On top of a measuring machine's ram, this piece passes the balance cylinder's lift of 165 N to the ram and strikes the buffers at both ends of the upright stroke. All positions are from the ram's axis, x sideways and y to the rear: the ram's top is 75 mm square with a 56 mm opening and M5 screws at (-30, -30), (-30, 30) and (30, 30); the cylinder's M22 nose comes up the middle; leads of up to 5 mm pass at (0, 22), (0, -22) and (-22, 0). Buffers meet it at (-15, 72) from below and (15, 72) from above with up to 360 N, switch dogs need M3 threads at x = ±16 and ±26, y = 67, and a post's face stands at y = 100. Yearly need: 20.

Everything this piece meets lies in one plane, so a flat plate does all of it. It is laser cut from 6 mm 6061-T6, drilled, tapped and tumbled.

The plate covers the ram's top and reaches back as an arm to y = 88. That puts the whole buffer button under metal and keeps 12 mm from the post.

The hardest case is the lower buffer pushing the arm up. From the screws at y = 30 the lever is 42 mm, so 360 × 42 = 15,100 N mm acts on a section 64 mm wide beside the holes. That gives about 39 MPa, far below the alloy's yield.

The middle hole is 22.5 mm for the cylinder's nose. The three lead holes are 9 mm, to take snap-in bushes so that the plate's edge can't cut the leads. The dogs screw straight into the 6 mm plate.

The model, in CadQuery:

```python
"""Ram flag. Holds the balance cylinder; its arm meets the Z buffers and carries the dogs"""

import cadquery as cq

RAM_W = 75
RAM_BOLTS = 60
POST_W = 20
POSTS = [(0, 110), (-70, -100), (82, 110), (82, -20)]
FLAG_T = 6
FLAG_WAY = 22
NOSE_M = 22
SWITCH_SIDE = -21
CLEAR = {3: 3.4, 4: 4.5, 5: 5.5, 6: 6.6, 8: 9, 10: 11, 16: 17.5}

DOG_Y = POSTS[0][1] - POST_W / 2 - 33
DOG_SCREWS = [(side + dx, DOG_Y) for side in (SWITCH_SIDE, -SWITCH_SIDE) for dx in (-5, 5)]
FLAG_SCREWS = [(i * RAM_BOLTS / 2, j * RAM_BOLTS / 2) for i, j in ((-1, -1), (-1, 1), (1, 1))]
FLAG_WAYS = [(0, -FLAG_WAY), (0, FLAG_WAY), (-FLAG_WAY, 0)]

flag = (
    cq.Workplane("XY")
    .box(RAM_W, RAM_W / 2 + 88, FLAG_T, centered=(True, False, False))
    .translate((0, -RAM_W / 2, 0))
    .edges("|Z")
    .fillet(4)
)

holes = (
    cq.Workplane("XY")
    .circle((NOSE_M + 0.5) / 2)
    .pushPoints(FLAG_WAYS)
    .circle(9 / 2)
    .pushPoints(FLAG_SCREWS)
    .circle(CLEAR[5] / 2)
    .pushPoints(DOG_SCREWS)
    .circle(3 / 2)
    .extrude(FLAG_T)
)

result = flag.cut(holes)
```
